The face of a park robot hides its cameras behind a dark front, except for one round clear port, 36 mm across, for the zoom camera. The front lies in an aluminium frame's recess, 3 mm deep and 210 mm wide, which is open at the bottom edge, 4 mm above the neck's top, and ends at 119 mm with R8 upper corners; an 8 mm ledge supports it all round, the port's centre is at 68 mm, and the zoom lens stands 4 mm behind. In the sun it may be 40 K warmer than when it was fitted, a hand may push it with 140 N, and 100 are needed a year.

The other cameras must see through a face that looks black, so it is smoked acrylic. The sheet is 3 mm thick and laser-cut. It is as thick as the recess is deep, so its bond line lifts it 0.3 mm proud of the frame.

Acrylic grows more than aluminium. Over 209 mm and 40 K the difference is about 0.4 mm, or 0.2 mm a side. I leave 0.3 mm at the sides and top and bond the sheet elastically to the ledge, in a line 0.3 mm thick, so it can move without cracking. Screws would pin it and start cracks at their holes.

The upper corners are R7.7 to follow the recess. The lower ones are square, because the recess runs out there.

The zoom camera needs undimmed light, so a 36.2 mm hole takes the clear port with a thin bond line.

By the plate formula, 140 N in the middle bends a sheet without the hole by about 3 mm. That is close to the lens, and has to be tested.

The model, in FreeCAD:

```python
"""Face window."""

import FreeCAD as App
import Part
from FreeCAD import Vector

HEAD_LOW = 4
FACE_W = 210
FACE_TOP = 119
FACE_T = 3
FACE_R = 8
BOND_GAP = 0.3
CAMERA_PORT_D = 36
CAMERA_Z = 68
Y = Vector(0, 1, 0)


def make_face_window():
    width = FACE_W - 2 * BOND_GAP
    top = FACE_TOP - BOND_GAP
    window = Part.makeBox(width, FACE_T, top - HEAD_LOW, Vector(-width / 2, 0, HEAD_LOW))
    corners = [
        e for e in window.Edges
        if abs(e.CenterOfMass.z - top) < 0.01 and abs(abs(e.CenterOfMass.x) - width / 2) < 0.01
    ]
    window = window.makeFillet(FACE_R - BOND_GAP, corners)
    port = Part.makeCylinder((CAMERA_PORT_D + 0.2) / 2, FACE_T + 2, Vector(0, -1, CAMERA_Z), Y)
    return window.cut(port)


result = make_face_window()
Part.show(result)
```
